- The wearer presses this to free the rotation of an artificial hand's wrist.
- Datum: the wrist's turning axis; distances are radial.
- It sits on a flat steel pawl whose tab is 4 mm wide along the axis and 3.6 mm thick. The tab's end lies at 21 mm, and 2 mm of it may be covered.
- The pawl moves 2 mm inward; a spring returns it.
- The wrist's outside lies at 22.9 mm here. Its opening is 6.4 mm along the axis and 11 mm round the wrist, with round ends and a floor at 16.8 mm.
- Under load the pawl leans a little, round the wrist.
- It should be found by touch, and pressed fully by a fingertip.
- Outdoors; 200 a year.

A small cap with a pocket, never loaded by more than a fingertip: printed resin is enough, bonded onto the pawl.

The face is 6 x 10 mm with round ends. Along the axis it has 0.2 mm each side, so it is guided. Round the wrist it has 0.5 mm, so a leaning pawl doesn't jam it.

The pocket is 4.2 x 3.9 mm and 2 mm deep, which leaves a thin film for adhesive round the tab. The button's foot is then at 19 mm. Pressed in by 2 mm it stops at 17, just clear of the floor.

At 5.2 mm high its top lies at 24.2 mm. It stands 1.3 mm proud, which a finger finds easily, and sinks 0.7 mm below the surface when fully pressed, so a soft fingertip can still follow it. The top edge is rounded by 1 mm.

The model, in OpenSCAD:

```openscad
// Lock button. z = 0 is its foot, 19 mm out from the wrist's turning axis; X runs along that axis.

$fn = 96;
eps = 0.01;

GAP = 0.3;  // room for adhesive across the tab's thickness, both sides together
PLAY = 0.1;  // each side of a piece that slides into a printed pocket
PAWL_T = 1.2;
PAWL_TAB = [-17, -13];

// the lock button
KEY_L = 10;
KEY_W = 6;
KEY_H = 5.2;
KEY_SLOT = 2;
KEY_R = min(KEY_L, KEY_W) / 2 - 0.1;  // corners in plan
KEY_FILLET = 1;  // round the top

// A round post with a filleted top edge.
module post(r, h, fillet) {
    rotate_extrude()
        polygon(concat(
            [[0, 0], [r, 0]],
            [for (i = [0 : $fn / 4])
                let (a = i * 360 / $fn)
                [r - fillet + fillet * cos(a), h - fillet + fillet * sin(a)]],
            [[0, h]]
        ));
}

// A block with round corners and a filleted top edge.
module oblong(length, width, h, r, fillet) {
    hull()
        for (u = [-1, 1], v = [-1, 1])
            translate([u * (length / 2 - r), v * (width / 2 - r), 0])
                post(r, h, fillet);
}

module button() {
    slot_x = PAWL_TAB[1] - PAWL_TAB[0] + 2 * PLAY;
    slot_y = 3 * PAWL_T + GAP;

    difference() {
        oblong(KEY_W, KEY_L, KEY_H, KEY_R, KEY_FILLET);
        translate([-slot_x / 2, -slot_y / 2, -eps])
            cube([slot_x, slot_y, KEY_SLOT + eps]);
    }
}

button();
```
